Two limit switches on a lift's post are worked by a cam that passes beyond the post's edge, so each needs a carrier reaching out to it. Measured from the switch's axis, the post's flat 4 mm wall begins 90 mm away and has M4 threaded holes at 110 and 140 mm; the switch has an M12 × 1 threaded body, is set in depth by turning it, and is locked with a thin nut. The cam pushes along the switch's axis with about 20 N, which may shift the switch by no more than 0.2 mm, and for a damp, salty garage 800 carriers are needed a year.

The switch sits in line with the post's wall but beyond its edge, so a straight flat strip reaches it without a bend.

The strip is S235, 174 × 36 × 6 mm, laser-cut, drilled, tapped and zinc-plated. Six millimetres gives the fine M12 × 1 thread six turns, enough to set the switch by screwing it in and then lock it with the nut.

It is also stiff enough. Taking the full 110 mm to the first screw as free length, 20 N × 110³ / (3 × 210,000 × 648) = 0.07 mm, a third of what is allowed.

Two 4.5 mm holes at 110 and 140 mm give the M4 screws a little play. Two screws also stop the strip from turning. The corners are rounded to 5 mm.

The part in CadQuery (millimetres):

```python
"""Switch plate."""

import cadquery as cq

RIB_T = 6
SWITCH_S = 1122
SWITCH_SCREW_S = (1232, 1262)


def flat(w, h, t, drilled=(), r=0, middle=(0, 0)):
    """A rectangular plate on z = 0; drilled lists (diameter, point, ...)."""
    plate = cq.Workplane("XY").center(*middle).rect(w, h).extrude(t)
    if r:
        plate = plate.edges("|Z").fillet(r)
    for d, *points in drilled:
        plate = plate.cut(cq.Workplane("XY").pushPoints(points).circle(d / 2).extrude(t))
    return plate


screws = [(s - SWITCH_S, 0) for s in SWITCH_SCREW_S]

result = flat(screws[1][0] + 34, 36, RIB_T, [(12, (0, 0)), (4.5, *screws)], r=5, middle=(screws[1][0] / 2, 0))
```
